This piece turns a robot's forearm square to its elbow joint. The datum is the joint's axis (z, up toward the joint) and the face at z = 0.

Two spigots plug in, each with its tip 4 mm below its face, M5 x 12 radial screws 4.9 mm above it, and a 1.5 mm O-ring centred 1.9 mm below it.

| | Joint | Forearm |
|---|---|---|
| Face | z = 0, facing up | x = 69, facing +x, axis at z = −68 |
| Spigot, from 2.1 mm above its face | 99.93 | 84.94 |
| Spigot, below its face, with a cone between | 98.4 | 83.4 |
| O-ring root | 96 | 81 |
| Screws | 16, from 11.25° | 12, from 15° |
| 4 mm dowel, at 7.5° | radius 44.5 | radius 37 |
| Neighbour's outside, from 10 mm above | 118 | 103 |

Angles run toward +y, from +x at the joint and from straight down at the forearm. Three wires pass through. A hard stop twists the joint's end with 360 N m and the forearm's with about 200. It is splashed with coolant. Make 800 a year.

A hollow bend with two sockets is hard to machine from solid, so it is cast in A356 in a gravity die. A sand core forms the inside and leaves through the 80 and 66 mm openings. Both sockets are then milled and bored, and the outside is painted.

The body blends from 118 mm to 103 mm between an outer arc of 92 mm and an inner one of 10 mm. The walls are about 5 mm. At the joint's end, 360 N m gives a shear of 360,000 / (2π × 56.5² × 5) = 3.6 MPa, so casting and stiffness set the wall, not strength.

Each socket is a neck bored to 100 or 85 mm, slit between its screws so that every screw closes its own jaw on the spigot. The slits stop 1 mm above the face. The O-rings seal below, in unbroken bores of 98.5 and 83.5 mm. A 6 mm ledge backs each socket.

The model, in FreeCAD:

```python
"""Elbow bend."""

import math
import FreeCAD as App
import Part
from FreeCAD import Vector

CLEARANCE = {2.5: 2.9, 3: 3.4, 4: 4.5, 5: 5.5, 8: 9}
BUTTON_HEADS = {2.5: (4.7, 1.4, 1.5), 3: (5.7, 1.65, 2), 4: (7.6, 2.2, 2.5), 5: (9.5, 2.75, 3)}  # ISO 7380: diameter, height, key
LEAD = 0.5  # lead-in chamfer
RUN_GAP = 0.5  # between parts that turn against each other
LEDGE = 4  # the spigot stops this far under the face
LEDGE_WALL = 6
SEAL_STEP, SEAL_TOP, SEAL_LEAD_ANGLE = 0.75, -0.4, 20  # a cone leads from the bore down into the O-ring's seat
SEAL_LEAD = SEAL_STEP / math.tan(math.radians(SEAL_LEAD_ANGLE))
DOWEL_LENGTH, DOWEL_PROUD = 8, 4
SLIT, SLIT_FLOOR = 2.4, 1  # the slits end over the O-ring's seat
SEAT_CORNER = 2.5  # of the milled seats for the screw heads


class LargeSeam:
    outside, width = 118, 10
    neck, bore, opening = 113, 100, 80
    screws, head_seat = 16, 53.5  # radial for a straight driver
    screw, screw_z = 5, 4.9  # class 10.9, 6 kN each
    dowel, dowel_r, dowel_angle = 4, 44.5, 7.5


class ElbowSeam(LargeSeam):
    outside = 103
    neck, bore, opening = 98, 85, 66
    screws, head_seat, dowel_r = 12, 46, 37


ELBOW_DROP, ELBOW_REACH, ELBOW_OUTER, ELBOW_INNER = 68, 69, 92, 10
ELBOW_WALL = 5


def spaced(count, start=0.0):
    return [start + 360 * k / count for k in range(count)]


def facing_up(r, angles, z):
    turns = [App.Rotation(Vector(0, 0, 1), a) for a in angles]
    return [App.Placement(turn.multVec(Vector(r, 0, z)), turn) for turn in turns]


def facing_out(r, angles, z):
    tilt = App.Placement(Vector(0, 0, 0), App.Rotation(Vector(0, 1, 0), 90))
    return [place * tilt for place in facing_up(r, angles, z)]


def section(*corners):
    """A closed outline through (radius, z)."""
    points = [Vector(r, 0, z) for r, z in corners]
    return Part.Face(Part.makePolygon(points + points[:1]))


def copies(shape, places):
    return [shape.transformed(place.toMatrix()) for place in places]


def holes(places, d, depth):
    return copies(Part.makeCylinder(d / 2, depth, Vector(0, 0, -depth)), places)


def neck_height(seam):
    return seam.width - RUN_GAP


def seam_screw_places(seam, r):
    return facing_out(r, seam_screw_angles(seam), seam.screw_z)


def dowel_place(seam):
    return facing_up(seam.dowel_r, [seam.dowel_angle], -LEDGE)[0]


def head_seat_cutter(seam):
    width = BUTTON_HEADS[seam.screw][0] + 2 * SEAT_CORNER
    seat = Part.makeBox(8, width, neck_height(seam), Vector(seam.head_seat, -width / 2, 0))
    return seat.makeFillet(SEAT_CORNER, [e for e in seat.Edges if e.BoundBox.ZLength > 1])


def seam_screw_angles(seam):
    return spaced(seam.screws, 180 / seam.screws)


def seal_r(seam):
    return seam.bore / 2 - SEAL_STEP


def add_socket(body, seam, at):
    """Neck, stepped bore, screw seats and holes, slits and dowel hole on the face `at`."""
    top, r, seal = neck_height(seam), seam.bore / 2, seal_r(seam)
    neck = Part.makeCylinder(seam.neck / 2, top)
    body = body.fuse(neck.transformed(at.toMatrix())).removeSplitter()

    bore = section((0, -LEDGE), (seal, -LEDGE), (seal, SEAL_TOP), (r, SEAL_TOP + SEAL_LEAD), (r, top - LEAD), (r + LEAD, top), (0, top))
    bore = bore.revolve(Vector(0, 0, 0), Vector(0, 0, 1), 360)
    body = body.cut(bore.transformed(at.toMatrix()))

    seats = [at * place for place in facing_up(0, seam_screw_angles(seam), 0)]
    body = body.cut(copies(head_seat_cutter(seam), seats)).removeSplitter()

    screws = [at * place for place in seam_screw_places(seam, seam.head_seat)]
    body = body.cut(holes(screws, CLEARANCE[seam.screw], seam.head_seat - r + 1))

    slit = Part.makeBox(seam.outside / 2 - seal, SLIT, top, Vector(0, -SLIT / 2, 0))
    slits = [at * place for place in facing_up(seal, spaced(seam.screws), SLIT_FLOOR)]
    body = body.cut(copies(slit, slits))

    return body.cut(holes([at * dowel_place(seam)], seam.dowel - 0.02, DOWEL_LENGTH - DOWEL_PROUD))


JOINT_FACE = App.Placement()
ELBOW_FACE = App.Placement(Vector(ELBOW_REACH, 0, -ELBOW_DROP), App.Rotation(Vector(0, 1, 0), 90))


def elbow_body(wall=0.0):
    """A loft from the joint's face round to the forearm's, between an outer and an inner arc."""
    big, small = LargeSeam.outside / 2, ElbowSeam.outside / 2
    outer_centre = Vector(ELBOW_OUTER - big, 0, ELBOW_OUTER - ELBOW_DROP - small)
    inner_centre = Vector(big + ELBOW_INNER, 0, ELBOW_INNER - ELBOW_DROP + small)

    def on_arc(centre, radius, angle):
        return centre + Vector(-math.cos(math.radians(angle)), 0, -math.sin(math.radians(angle))) * radius

    rows = [(Vector(-big, 0, 0), Vector(big, 0, 0), big), (Vector(-big, 0, outer_centre.z / 2), Vector(big, 0, inner_centre.z / 2), big)]
    rows += [(on_arc(outer_centre, ELBOW_OUTER, a), on_arc(inner_centre, ELBOW_INNER, b), big - (big - small) * share)
             for a, b, share in ((2, 2, 0.02), (18, 14, 0.1), (34, 27, 0.22), (50, 40, 0.37), (66, 53, 0.54), (82, 66, 0.72))]
    rows += [(Vector((outer_centre.x + ELBOW_REACH) / 2 - 4, 0, -ELBOW_DROP - small), on_arc(inner_centre, ELBOW_INNER, 78), small + 1),
             (Vector(ELBOW_REACH, 0, -ELBOW_DROP - small), Vector(ELBOW_REACH, 0, small - ELBOW_DROP), small)]
    wires = []
    for outer, inner, half_width in rows:
        centre = (outer + inner) * 0.5
        half_length = (inner - outer).Length / 2
        across = (inner - outer) * (0.5 / half_length)
        ellipse = Part.Ellipse(centre + across * (half_length - wall), centre + Vector(0, half_width - wall - 0.001, 0), centre)
        wires.append(Part.Wire(ellipse.toShape()))
    return Part.makeLoft(wires, True, False, False, 8)


def elbow_room():
    back = LEDGE + LEDGE_WALL
    size = 200
    inside = Part.makeBox(size, size, size, Vector(ELBOW_REACH - back - size, -size / 2, -back - size))
    room = elbow_body(ELBOW_WALL).common(inside)
    for seam, face in ((LargeSeam, JOINT_FACE), (ElbowSeam, ELBOW_FACE)):
        opening = Part.makeCylinder(seam.opening / 2, back, Vector(0, 0, -back - 1))
        room = room.fuse(opening.transformed(face.toMatrix())).removeSplitter()
    return room


def make_elbow():
    elbow = elbow_body()
    elbow = add_socket(elbow, LargeSeam, JOINT_FACE)
    elbow = add_socket(elbow, ElbowSeam, ELBOW_FACE)
    return elbow.cut(elbow_room()).removeSplitter()


result = make_elbow()
Part.show(result)
```
